The rotor core of our servo motor consists of two packs of steel sheets, each 15 mm long, and the second is turned 7.5° against the first. This part is the last sheet of each pack. It must hold to the sheet below and let go of whatever comes next from the press.

Centre everything on the shaft. The sheet below is 0.5 thick and has four round pegs, 1.2 across and 0.25 high, at radius 9.3, every 90° from 0°. The shaft's seat is 14.05 across and grips the core.

Eight magnets lie round the core on a radius of 11.62, the first at 0°. Each spans 41° and is 0.9 thick at its edges, and its two inner corners are chamfered by 0.2. They are glued on and need locating sideways.

The sheet carries the magnets' flux like the rest of the pack. We use 100,000 a year.

To end a pack, this sheet must accept the pegs below it and offer none of its own. I punch four 1.2 mm holes right through at radius 9.3. The pegs fill half their depth, so the outer face stays flat and the next pack can lie on it at any angle.

Since it carries flux like the other sheets, I make it of the same kind of stuff: 0.5 mm electrical steel, stamped in a progressive die that can press it straight onto the pack.

The bore is 14 mm, a press fit on the shaft. The outside is 23.2 mm, which leaves 0.02 for glue under the magnets. Eight ribs, 0.75 wide and 0.6 high, stand midway between the magnets. They leave about 0.04 mm on each side, so they space the magnets without a jig, and they stay below the magnets' 0.9 mm edges.

The model, in FreeCAD:

```python
"""Rotor parting lamination."""

import FreeCAD as App
import Part
from FreeCAD import Vector
from math import cos, radians, sin

SHEET_T = 0.5
SHEET_R = 0.25
INTERLOCK_D = 1.2
POLES = 8
CORE_D = 23.2
CORE_BORE = 14
POLE_RIB_W, POLE_RIB_H, ROTOR_INTERLOCK_R, ROTOR_INTERLOCKS = 0.75, 0.6, 9.3, 4
Z = Vector(0, 0, 1)


def polar(r, angle):
    return r * cos(radians(angle)), r * sin(radians(angle))


CORE_INTERLOCKS = [polar(ROTOR_INTERLOCK_R, 360 / ROTOR_INTERLOCKS * k) for k in range(ROTOR_INTERLOCKS)]


def rotor_sheet():
    """A ring with a rib between each two magnets."""
    # The disc's seam is turned into a rib, so that it leaves no edge on the rim
    disc = Part.makeCylinder(CORE_D / 2, SHEET_T).rotated(Vector(), Z, 180 / POLES)
    rib = Part.makeBox(2 * POLE_RIB_H, POLE_RIB_W, SHEET_T,
                       Vector(CORE_D / 2 - POLE_RIB_H, -POLE_RIB_W / 2, 0))
    ribs = [rib.rotated(Vector(), Z, (k + 0.5) * 360 / POLES) for k in range(POLES)]
    body = disc.multiFuse(ribs).removeSplitter()
    corners = [e for e in body.Edges if e.BoundBox.ZLength > SHEET_T / 2]
    body = body.makeFillet(SHEET_R, corners)
    return body.cut(Part.makeCylinder(CORE_BORE / 2, SHEET_T))


interlocks = [Part.makeCylinder(INTERLOCK_D / 2, SHEET_T, Vector(x, y, 0)) for x, y in CORE_INTERLOCKS]

result = rotor_sheet().cut(interlocks)
Part.show(result)
```
